This part is the lower tier of a tube rack. It carries the tubes and stands on the bench. We need 50,000 a year, from a two-part mould without slides.

Datum: centre of the plane where the post shoulders land, z up.
- **Tubes:** 15 mL on a 6 x 5 grid and 50 mL on a 5 x 4 grid, both centred, pitch 36.5 mm. Their cones widen from 5.4 mm to 14.8 mm over 22 mm, and to 27.8 mm over 15 mm.
- **Posts:** four, at (±73, ±78), 9 mm across. Below the shoulder, a split peg reaches z = -11.5, tapering from 5.97 to 5.77 mm. Its barbs are 6.7 mm across and catch at z = -10.15. Crush ribs 6.37 mm across fill the first 2 mm.

The load is 19 N, spread. Tube tips and pegs must clear the bench, and spills must drain. Each peg may be pulled with 12 N. Keep within 230 x 190 mm and 110 g. It meets ethanol, bleach, -80 °C and, empty, 121 °C steam.

Steam at 121 °C, bleach and the volume point to injection-moulded polypropylene. The plate is 206 x 170 x 3.5 mm and weighs about 97 g; another millimetre would add 28 g and break the limit.

Open seats of 7.5 and 13.5 mm with R0.5 rims centre the cones and drain. The tips hang about 2 mm below the plate, so 9 mm feet keep them 6.7 mm or more off the bench, as a reserve for sag and creep.

The feet double as sockets. Each bore narrows from 6.17 to 6.0 mm at 10 mm depth, where a ledge catches the barbs with 0.15 mm of play. Below it, a 7.2 mm recess lets them spring out. The socket is 12.5 mm deep, so the peg ends 1 mm above the bench.

Pins from both mould halves meet at the ledge, which avoids a slide. Holes have 0.5° of draft, feet and edges 1°. Four tabs stand on the long edges, and the seats are countersunk underneath.

CAD program (build123d, mm):

```python
"""Base plate. The origin is centred on the plate's underside, 3.5 mm below the brief's datum; z is up."""

from math import radians, tan
from build123d import *

PLATE_L, PLATE_W, PLATE_T = 206, 170, 3.5
CORNER_R, EDGE_R = 2, 1
DRAFT, HOLE_DRAFT = 1, 0.5
PITCH = 36.5
SMALL_GRID, LARGE_GRID = (6, 5), (5, 4)
SEAT_15, SEAT_50, SEAT_LEAD_R = 7.5, 13.5, 0.5
SEAT_SINK = 2  # countersinks on the underside
FOOT_H = 9  # a plain collar that covers the peg's end
TAB_L, TAB_T, TAB_H, TAB_R = 30, 2.2, 7, 0.8
POST_X, POST_Y = 2 * PITCH, 78
COLLAR_D, COLLAR_DRAFT, COLLAR_R = 10, 1, 0.4
BORE_D = 6  # at the ledge, from where it widens to the mouth
RECESS_D, MOUTH_R = 7.2, 0.4
RECESS_R = 0.2  # round the recess's floor in the feet
LEDGE = 10  # from the mouth to the recess's floor, on which the barbs catch
POSTS = [(sx * POST_X, sy * POST_Y) for sy in (-1, 1) for sx in (-1, 1)]
STANDING = (Align.CENTER, Align.CENTER, Align.MIN)


def places(grid, rows=None):
    """Centres of a grid's places: its rows from left to right, each from front to back."""
    nx, ny = grid
    return [((i - (nx - 1) / 2) * PITCH, (j - (ny - 1) / 2) * PITCH) for i in rows or range(nx) for j in range(ny)]


def circles(builder, z, *diameters):
    """The round edges of about those diameters at height z."""
    level = builder.edges().filter_by(GeomType.CIRCLE).filter_by_position(Axis.Z, z - 0.01, z + 0.01)
    return [edge for edge in level if any(abs(2 * edge.radius - d) < 0.2 for d in diameters)]


def bore_r(depth):
    """Radius of a socket's bore at that depth from its mouth."""
    return BORE_D / 2 + (LEDGE - depth) * tan(radians(HOLE_DRAFT))


def plate_blank(collar_h, mouth):
    """A plate with a rounded upper edge and four collars underneath, bored as sockets from the plane of their mouths."""
    length = PLATE_T + collar_h
    with BuildPart() as socket:
        Cone(bore_r(0), bore_r(LEDGE), LEDGE, align=STANDING)
        with BuildSketch(Plane.XY.offset(LEDGE)):
            Circle(RECESS_D / 2)
        extrude(amount=length - LEDGE, taper=-DRAFT)
    with BuildPart() as plate:
        with BuildSketch():
            RectangleRounded(PLATE_L, PLATE_W, CORNER_R)
        extrude(amount=PLATE_T, taper=DRAFT)
        fillet(plate.edges().group_by(Axis.Z)[-1], EDGE_R)
        end_d = COLLAR_D - 2 * collar_h * tan(radians(COLLAR_DRAFT))
        with Locations([(x, y, -collar_h) for x, y in POSTS]):
            Cone(end_d / 2, COLLAR_D / 2, collar_h, align=STANDING)
        fillet(circles(plate, 0, COLLAR_D) + circles(plate, -collar_h, end_d), COLLAR_R)
        with Locations(mouth), Locations(POSTS):
            add(socket.part, mode=Mode.SUBTRACT)
        fillet(circles(plate, mouth.origin.Z, 2 * bore_r(0)), MOUTH_R)
    return plate.part


def grid_holes(small_d, large_d):
    """The fifty holes of a plate, drafted toward its underside."""
    with BuildPart() as holes:
        for grid, d in ((SMALL_GRID, small_d), (LARGE_GRID, large_d)):
            with Locations(places(grid)):
                Cone(d / 2 + PLATE_T * tan(radians(HOLE_DRAFT)), d / 2, PLATE_T, align=STANDING)
    return holes.part


with BuildPart() as plate:
    add(plate_blank(FOOT_H, -Plane.XY.offset(PLATE_T)))
    fillet(circles(plate, PLATE_T - LEDGE, RECESS_D), RECESS_R)
    add(grid_holes(SEAT_15, SEAT_50), mode=Mode.SUBTRACT)
    chamfer(circles(plate, 0, SEAT_15, SEAT_50), SEAT_SINK)
    fillet(circles(plate, PLATE_T, SEAT_15, SEAT_50), SEAT_LEAD_R)
    with BuildSketch():
        with GridLocations(2 * POST_X, PLATE_W - TAB_T, 2, 2):
            RectangleRounded(TAB_L, TAB_T, EDGE_R)
    extrude(amount=PLATE_T + TAB_H, taper=DRAFT)
    fillet(plate.edges().group_by(Axis.Z)[-1], TAB_R)

result = plate.part
```
